Low on the left rear corner of a sweeper, a skirt closes the body round the wheel. We need 150 a year; it gets scraped, so it must come off easily.

x is from the middle, y rearward from the front axle, z from the ground. The skirt's outside continues the flank at x = 580. Neighbours: the next skirt ends at y = 957, the flank's lower edge is at z = 538, and the panel under the rear door ends at x = 335. The door itself, from z = 425 up, ends at x = 331; it is hinged on this side and needs a gap of 6 mm there. The wheel is 494 mm across, its axle at y = 1,300, and must come off sideways. Frame tabs face the skirt at x = 578, with holes at y = 993 (z = 335 and 445) and at y = 1,645 and 1,715 (z = 280 and 390). The frame's back face, y = 1,820, has M6 threads at x = 375, z = 390 and 490. A 20 mm distance sensor looks rearward at x = 450, z = 460. Stay 180 mm off the road.

A skirt that gets scraped should be cheap and bend rather than crack, so I take 2 mm 5052-H32 aluminium, laser cut and painted. Side and back are one sheet, with the corner rolled to a 60 mm outside radius; a seam at the most exposed spot is avoided.

It runs from z = 205 to 535, leaving 3 mm to the flank, and has 2 mm seams to the next skirt and to the rear panel. Its end at x = 337 also leaves the rear door its 6 mm.

The wheel arch is a half circle of 310 mm radius about the lower edge. Its top at 515 mm is 21 mm over the tyre, so the wheel passes out sideways. That leaves a strip only 20 mm high above the arch, the piece's weakest place.

Around the frame's tabs the sheet stays flat and whole, so studs can be welded inside with no head showing. At the back there are two 7.5 mm holes for M6 screws, with some play, and a 20 mm hole for the sensor.

The part in CadQuery (millimetres):

```python
"""Left rear skirt."""

import cadquery as cq

HALF = 580  # half of the width over the panels
SKIN = 2
TAIL_SHELL = 3
HINGE_GAP = 6
SKIRT_LOW = 205
BELT = 535
SKIRT_SEAM = 958
TAIL = 1823
CORNER = 60
REAR_DOOR_HALF = 331
RANGERS = ((450, 460), (200, 320))  # x and z of the distance sensors; only the first sits in this skirt
REAR_ARCH_R = 310
RAIL_Z = 390
REAR_POST_X = 375
SKIRT_SCREW_Z = 490
WHEELBASE = 1300

back = TAIL - TAIL_SHELL + SKIN

skirt = (
    cq.Workplane("XY", origin=(0, 0, SKIRT_LOW))
    .moveTo(HALF, SKIRT_SEAM + 1)
    .lineTo(HALF, back - CORNER)
    .tangentArcPoint((HALF - CORNER, back), relative=False)
    .lineTo(REAR_DOOR_HALF + HINGE_GAP, back)
    .lineTo(REAR_DOOR_HALF + HINGE_GAP, back - SKIN)
    .lineTo(HALF - CORNER, back - SKIN)
    .tangentArcPoint((HALF - SKIN, back - CORNER), relative=False)
    .lineTo(HALF - SKIN, SKIRT_SEAM + 1)
    .close()
    .extrude(BELT - SKIRT_LOW)
)

arch = (
    cq.Workplane("YZ", origin=(HALF, 0, 0))
    .moveTo(WHEELBASE, SKIRT_LOW)
    .circle(REAR_ARCH_R)
    .extrude(-SKIN)
)
ranger = (
    cq.Workplane("XZ", origin=(0, back, 0))
    .moveTo(*RANGERS[0])
    .circle(20 / 2)
    .extrude(SKIN)
)
screws = (
    cq.Workplane("XZ", origin=(0, back, 0))
    .pushPoints([(REAR_POST_X, z) for z in (RAIL_Z, SKIRT_SCREW_Z)])
    .circle(7.5 / 2)
    .extrude(SKIN)
)

result = skirt.cut(arch).cut(ranger).cut(screws)
```
